Two of these carry the travelling beam of a benchtop marking machine, one at each end, so 2,400 a year. Datum: the lower guide shaft's axis, heights upward, and the upright's centre line; block, shaft and beam meet its inner face. A bearing block takes four M5 screws at ±15, heights ±8, and two 4 mm dowels at ±19, height 0. A 10 mm guide shaft ends in it at height 113 and is bonded in. The beam is held by two M6 bolts at ±12.5, height 145.5, each inside an 8 mm hollow dowel that enters 3 mm. On one side of the machine a switch bracket needs two M3 holes at ±4.5, height 137, and a cover an M3 thread in the rear edge at height 142. A jammed marking point can push 60 N fore and aft or sideways at height 46 to 61. The outer side is in full view.

At 2,400 a year a die pays against milling, and A380 fills thin walls well. I make the shape symmetrical about its centre line, so one casting serves both ends of the beam.

The inner face is flat and is the parting face; everything else rises outward from it. A 4 mm web, 52 mm wide, has a rim along each long edge to 12 mm depth, 2 to 2.6 mm thick with its draft, and two long 3 mm ribs. Strength is no issue. Fore and aft the moment is largest at the upper shaft, 60 N x (113 - 46) mm, and on the web alone that gives 4,020 / 1,803 = 2.2 MPa. Sideways the web bends over its 4 mm: if one upright took the whole push at the beam bolts, 60 N x 145.5 mm, the web alone would bear 8,730 / 139 = 63 MPa, and A380 yields at about 160 MPa.

The shaft's seat is 8 mm deep, twice the web, so a boss rises there to full depth and leaves 4 mm behind the shaft. Lower bosses back the beam bolts. The shaft's hole is cored and then bored to 10.03 mm with a flat end, since a drill's point would take 3 of the 4 mm behind it. Dowel seats and holes are machined in the same set-up, because their positions decide how square the beam stands.

The part in CadQuery (millimetres):

```python
"""Upright."""

import math
import cadquery as cq

SIDES = (-1, 1)
CLEAR = {3: 3.4, 4: 4.5, 5: 5.5, 6: 6.6}
PRESS, BOND = 0.03, 0.03  # a seat is this much under what is pressed into it, or over what is set in retaining compound
SLIP, REAM_STOCK = 0.03, 0.2  # a hole is this much over the dowel that slips into it; a drill is this much under its reamer
SWITCH_SCREW_PITCH = 9
DOWEL = 4
GANTRY_Y = 64
Y_SHAFT_Z = 33
Y_BLOCK_H = 28
LEG_SCREWS = [(s * 15, z * 8) for s in SIDES for z in SIDES]
LEG_DOWELS = [s * 19 for s in SIDES]
SPAN, UPRIGHT_W, UPRIGHT_T, UPRIGHT_WEB, UPRIGHT_TOP = 276, 52, 12, 4, 198
UPRIGHT_Z = Y_SHAFT_Z - Y_BLOCK_H / 2
RIM, RIM_R, RIB, RIB_AT, RIB_H, RIB_Z = 2.5, 7, 3, 13.5, 4.5, (54, 168.5)
DRAFT_OUT, DRAFT_IN = 1.5, 3
NOTCH_W, NOTCH_H, BOSS, BOLT_BOSS_H = 12, 5, 16.5, 2
EJECTORS = [(s * 19, z) for s in SIDES for z in (90, 144, 164.5, 191)] + [(0, z) for z in (90, 130.5, 158.5, 178.5)]
EJECTOR_D, EJECTOR_DEPTH = 4.5, 0.3
PORT_AT = 12.5
PORT_Z = 178.5
X_SWITCH_Z = 170
X_SHAFT, X_SHAFT_Z, X_SHAFT_SEAT = 10, 146, 8
BEAM_D = 42
BEAM_REAR = GANTRY_Y + BEAM_D / 2
RING_DOWEL, RING_DOWEL_L, RING_DOWEL_IN = 8, 8, 5  # hollow dowels round the bolts locate the beam on the uprights
HOOD_SCREWS = [(-144.5, GANTRY_Y + UPRIGHT_W / 2, 175), (-62, BEAM_REAR, 168)]


def drill(places, d, depth):
    return cq.Workplane("XY").pushPoints(places).circle(d / 2).extrude(depth)


def ream(places, d, depth):
    """A blind seat; the drill goes deeper than the reamer."""
    return drill(places, d, depth).union(drill(places, round(d - REAM_STOCK, 1), depth + 0.5))


def lead_in(places, d, size=0.4):
    cone = cq.Solid.makeCone(d / 2 + size, d / 2, size)
    return cq.Workplane("XY").pushPoints(places).eachpoint(lambda loc: cone.moved(loc), True)


BOLTS = [(s * PORT_AT, PORT_Z) for s in SIDES]
UPRIGHT_HOLES = [(BOLTS, CLEAR[6]), ([(s * SWITCH_SCREW_PITCH / 2, X_SWITCH_Z) for s in SIDES], CLEAR[3]), ([(y, Y_SHAFT_Z + z) for y, z in LEG_SCREWS], CLEAR[5])]
RING_DOWEL_SEAT = RING_DOWEL_L - RING_DOWEL_IN
RIM_SCREW = (-UPRIGHT_W / 2, HOOD_SCREWS[0][2], -HOOD_SCREWS[0][0] - SPAN / 2)  # five turns, right through the rim; it holds only the motor cover


def bolt_boss(x, y):
    """A round boss with a rib upwards, the corners between them rounded."""
    r, side, corner = BOSS / 2, RIB / 2, 1.2
    rib_end = r + 2 + 10 / 2 - side
    corner_x = side + corner
    corner_y = math.sqrt((r + corner) ** 2 - corner_x**2)
    touch_x, touch_y = corner_x * r / (r + corner), corner_y * r / (r + corner)
    return (
        cq.Workplane("XY", origin=(x, y, UPRIGHT_WEB))
        .moveTo(-side, rib_end)
        .lineTo(-side, corner_y)
        .tangentArcPoint((-touch_x, touch_y), relative=False)
        .threePointArc((0, -r), (touch_x, touch_y))
        .tangentArcPoint((side, corner_y), relative=False)
        .lineTo(side, rib_end)
        .threePointArc((0, rib_end + side), (-side, rib_end))
        .close()
        .extrude(BOLT_BOSS_H, taper=DRAFT_IN)
    )


def upright_casting():
    """As it leaves the die: the flat inner face lies on z = 0, and y is the height above the floor."""
    half = UPRIGHT_W / 2
    lean = lambda height, angle: height * math.tan(math.radians(angle))
    rim_in = half - lean(UPRIGHT_T, DRAFT_OUT) - RIM + 0.5
    web_in = rim_in - lean(UPRIGHT_T - UPRIGHT_WEB, DRAFT_IN)
    notch, notch_z = NOTCH_W / 2, UPRIGHT_TOP - NOTCH_H

    casting = (
        cq.Workplane("XY")
        .moveTo(-half, UPRIGHT_Z)
        .lineTo(half, UPRIGHT_Z)
        .lineTo(half, UPRIGHT_TOP)
        .lineTo(notch, UPRIGHT_TOP)
        .lineTo(notch, notch_z + 1)
        .tangentArcPoint((notch - 1, notch_z), relative=False)
        .lineTo(1 - notch, notch_z)
        .tangentArcPoint((-notch, notch_z + 1), relative=False)
        .lineTo(-notch, UPRIGHT_TOP)
        .lineTo(-half, UPRIGHT_TOP)
        .close()
        .extrude(UPRIGHT_T, taper=DRAFT_OUT)
    )

    trough = (
        cq.Sketch()
        .polygon([(rim_in, UPRIGHT_T), (-rim_in, UPRIGHT_T), (-web_in, UPRIGHT_WEB), (web_in, UPRIGHT_WEB), (rim_in, UPRIGHT_T)])
        .vertices("<Y")
        .fillet(1)
    )
    casting = casting.cut(cq.Workplane("XZ").placeSketch(trough).extrude(-UPRIGHT_TOP))
    casting = casting.faces(">Z").edges(">Y").fillet(RIM_R)

    ribs = (
        cq.Workplane("XY", origin=(0, 0, UPRIGHT_WEB))
        .pushPoints([(s * RIB_AT, sum(RIB_Z) / 2) for s in SIDES])
        .slot2D(RIB_Z[1] - RIB_Z[0], RIB, 90)
        .extrude(RIB_H, taper=DRAFT_IN)
    )
    shaft_boss = (
        cq.Workplane("XY", origin=(0, X_SHAFT_Z, UPRIGHT_WEB))
        .circle(BOSS / 2 + 0.2)
        .extrude(UPRIGHT_T - UPRIGHT_WEB, taper=DRAFT_IN)
    )
    casting = casting.union(ribs).union(shaft_boss)
    for x, y in BOLTS:
        casting = casting.union(bolt_boss(x, y))

    web = casting.faces("|Z").filter(lambda f: abs(f.Center().z - UPRIGHT_WEB) < 0.01).val()
    casting = casting.newObject([edge for root in web.innerWires() for edge in root.Edges()]).fillet(0.6)

    seat = (
        cq.Workplane("XY", origin=(0, X_SHAFT_Z, 0))
        .circle(X_SHAFT / 2 - 0.3)
        .extrude(X_SHAFT_SEAT - 0.3, taper=DRAFT_IN)
        .faces(">Z")
        .edges()
        .fillet(0.8)
    )
    ejector = cq.Solid.makeCone(EJECTOR_D / 2 - 0.1, EJECTOR_D / 2, EJECTOR_DEPTH)
    ejectors = (
        cq.Workplane("XY", origin=(0, 0, UPRIGHT_WEB - EJECTOR_DEPTH))
        .pushPoints(EJECTORS)
        .eachpoint(lambda loc: ejector.moved(loc), True)
    )
    return casting.cut(seat).cut(ejectors)


upright = (
    upright_casting()
    .cut(drill([(0, X_SHAFT_Z)], X_SHAFT + BOND, X_SHAFT_SEAT))
    .cut(lead_in([(0, X_SHAFT_Z)], X_SHAFT + BOND))
    .cut(ream(BOLTS, RING_DOWEL - PRESS, RING_DOWEL_SEAT))
    .cut(lead_in(BOLTS, RING_DOWEL - PRESS))
    .cut(drill([(x, Y_SHAFT_Z) for x in LEG_DOWELS], DOWEL + SLIP, UPRIGHT_WEB))
)
for points, d in UPRIGHT_HOLES:
    upright = upright.cut(drill(points, d, UPRIGHT_WEB + BOLT_BOSS_H))
upright = upright.cut(cq.Workplane("YZ", origin=RIM_SCREW).circle(3 / 2).extrude(4.5))

result = upright
```
